Inside a counterbalance cylinder for a robot arm, oil surrounds the rod at up to 300 bar and pulls the rod in. Behind the piston there is only air.

The honed bore is 80 mm. Piston travel is 300 mm in a space 366 long. The rod is 45 in diameter, with a 3 mm lead-in on its end and an M20 thread 38 deep in it; an M20 × 40 socket screw, with a head of 30 × 20, shall hold the piston. From stock come an 80 × 70 × 8 piston seal, a guide strip 5.8 wide and 1.5 thick, and an O-ring of 3 mm cord.

Steel must never touch the bore, and oil must not leak past along the screw. 300 a year.

The oil pushes on the ring between bore and rod, 3,436 mm², so the piston hangs on its screw with 103 kN. I turn it from C45 bar, 44 long, well inside the 66 that the travel leaves.

From the air side a 33 bore takes the screw's head, 21 deep, so the head stays below the end face. Under it lies an 11 mm web. The head tries to shear through this with 103,000 / (π × 30 × 11) = 99 MPa. The head's seat is worked harder. The hole's 0.5 lead-in leaves the head a ring from 23 to 30, 291 mm². The screw must be tightened beyond the oil's 103 kN, or the piston lifts off the rod. At 130 kN, about 400 N m, the seat bears 130,000 / 291 = 447 MPa, and the oil adds a little; C45 takes about 630 there. The 220 kN that a 12.9 screw allows would put 756 MPa on the seat and crush it, so the usual torque for that class is too much here.

The rod enters a 12 mm recess of 45.04, which centres it. An O-ring groove in the recess sits past the rod's lead-in and keeps oil away from the screw.

Outside, the piston is 79.6, so 0.2 mm clear of the bore all round. The guide strip runs in a groove near the oil side and carries the side load. The seal sits behind it in a groove of 70.

The part in CadQuery (millimetres):

```python
"""Piston."""

import cadquery as cq

LEAD = 0.5  # lead-in chamfer
SLIP = 0.04  # the recess is this much wider than the rod
CLEAR = {20: 22}
GLAND = 2.3
GLAND_WIDE = 4

BORE = 80
ROD_D = 45
PISTON_LONG = 44
PISTON_RECESS = 12
PISTON_SEAL, WEAR_RING, PISTON_RING = (70, 18, 8), (77, 32, 6), PISTON_LONG - PISTON_RECESS / 2

outer = (BORE - 0.4) / 2
relief, relief_end = 33 / 2, 21
clear = CLEAR[20] / 2
recess, recess_start = (ROD_D + SLIP) / 2, PISTON_LONG - PISTON_RECESS

# half section, with a lead-in on each edge that stands out
piston = (
    cq.Workplane("XZ")
    .polyline([
        (outer - LEAD, 0),
        (outer, LEAD),
        (outer, PISTON_LONG - LEAD),
        (outer - LEAD, PISTON_LONG),
        (recess + LEAD, PISTON_LONG),
        (recess, PISTON_LONG - LEAD),
        (recess, recess_start),
        (clear + LEAD, recess_start),
        (clear, recess_start - LEAD),
        (clear, relief_end + LEAD),
        (clear + LEAD, relief_end),
        (relief, relief_end),
        (relief, LEAD),
        (relief + LEAD, 0),
    ])
    .close()
    .revolve(360, (0, 0), (0, 1))
)

# seal and wear ring grooves
for d, start, width in (PISTON_SEAL, WEAR_RING):
    piston = piston.cut(
        cq.Workplane("XY", origin=(0, 0, start)).circle(d / 2 + 6).circle(d / 2).extrude(width)
    )

# O-ring groove in the recess
piston = piston.cut(
    cq.Workplane("XY", origin=(0, 0, PISTON_RING - GLAND_WIDE / 2))
    .circle(ROD_D / 2 + GLAND)
    .extrude(GLAND_WIDE)
)

result = piston
```
